Two adjustable stops for a rotary drive's end positions must slide round this ring and clamp at any angle on it. Its datum is the plane of three housing lugs, which have M3 threads 5 mm deep, equally spaced on a 36 mm circle, round a 21.96 mm collar 3.5 mm high; a lever hub 19 mm across turns from 6 mm above that plane and the lever's arm from 7.5 mm. Each stop has a tongue 6.84 mm wide and 1.2 mm deep at 18 mm radius, and a steel shoe 9 mm wide, 10.6 mm long radially and 3 mm thick that is drawn up from below by an M4 screw with about 3 kN, its lower face and screw tip 4.5 mm under the stop's seat. Impacts bring 3.7 N m about the axis; 8,000 rings a year.

Stops that clamp at any angle call for a continuous T-slot, on the same 18 mm radius as the fixing screws. The ring is turned from 6061-T6 tube, milled and anodised.

- It is 7 mm thick, which keeps it 0.5 mm under the lever's arm.
- The slot's mouth is 7 mm wide and leaves the tongue 0.08 mm a side. The track below is 11 mm wide and 3.5 mm high, over a 2 mm floor.
- Rails 1.5 mm thick are enough because stop and shoe squeeze them from both sides. The pressure is about 3,000 N / 30 mm² = 100 MPa.
- The screws are countersunk below the slot's floor, so the stops pass over them.
- A notch 9.5 mm wide through both rails lets the shoes in. No stop can clamp there, but the ring can be refitted in steps of 120° to move it.

The part in CadQuery (millimetres):

```python
"""Stop ring. It fits the three lugs in any of three positions, 120 degrees apart, so that the notch need not lie where a stop is wanted."""

from math import cos, radians, sin
import cadquery as cq

CHAMFER = 0.3
COLLAR_D = 22
LUG_ANGLES = (0, 120, 240)                          # one screw at each lug; the notch lies at the first
RING_PCD = 36
RING_D, RING_T, RING_CHAMFER = 55, 7, 0.5
NOTCH_W, NOTCH_DEPTH = 9.5, 3
SLOT_W, TRACK_W, TRACK_H, RING_FLOOR = 7, 11, 3.5, 2               # T-slot for the stops, on the ring screws' circle
RING_SINK_D = 6.8                                   # the ring screws lie under the slot's floor
CLEAR = {3: 3.4, 4: 4.3}
RAIL_T = RING_T - RING_FLOOR - TRACK_H
CLAMP_R = RING_PCD / 2


def polar(r, angle):
    return r * cos(radians(angle)), r * sin(radians(angle))


def on_circle(d, angles):
    return [polar(d / 2, a) for a in angles]


def turned(*points):
    """The solid of revolution about Z of an outline of (radius, z) corners."""
    return cq.Workplane("XZ").polyline(points).close().revolve(360, (0, 0, 0), (0, 1, 0))


r, bore = RING_D / 2, COLLAR_D / 2
ring = turned((bore + CHAMFER, 0), (bore, CHAMFER), (bore, RING_T - CHAMFER), (bore + CHAMFER, RING_T),
              (r - RING_CHAMFER, RING_T), (r, RING_T - RING_CHAMFER), (r, CHAMFER), (r - CHAMFER, 0))

# T-slot
wall = [(TRACK_W / 2, RING_FLOOR), (TRACK_W / 2, RING_T - RAIL_T), (SLOT_W / 2, RING_T - RAIL_T), (SLOT_W / 2, RING_T - CHAMFER), (SLOT_W / 2 + CHAMFER, RING_T)]
ring = ring.cut(turned(*[(CLAMP_R + x, z) for x, z in wall], *[(CLAMP_R - x, z) for x, z in reversed(wall)]))

# the notch runs through both rails
ring = ring.cut(
    cq.Workplane("XY", origin=(0, 0, RING_T - NOTCH_DEPTH))
    .box(RING_D, NOTCH_W, NOTCH_DEPTH, centered=(False, True, False))
)

ring = (
    ring.copyWorkplane(cq.Workplane("XY", origin=(0, 0, RING_FLOOR)))
    .pushPoints(on_circle(RING_PCD, LUG_ANGLES))
    .cskHole(CLEAR[3], RING_SINK_D, 90)
)

result = ring
```
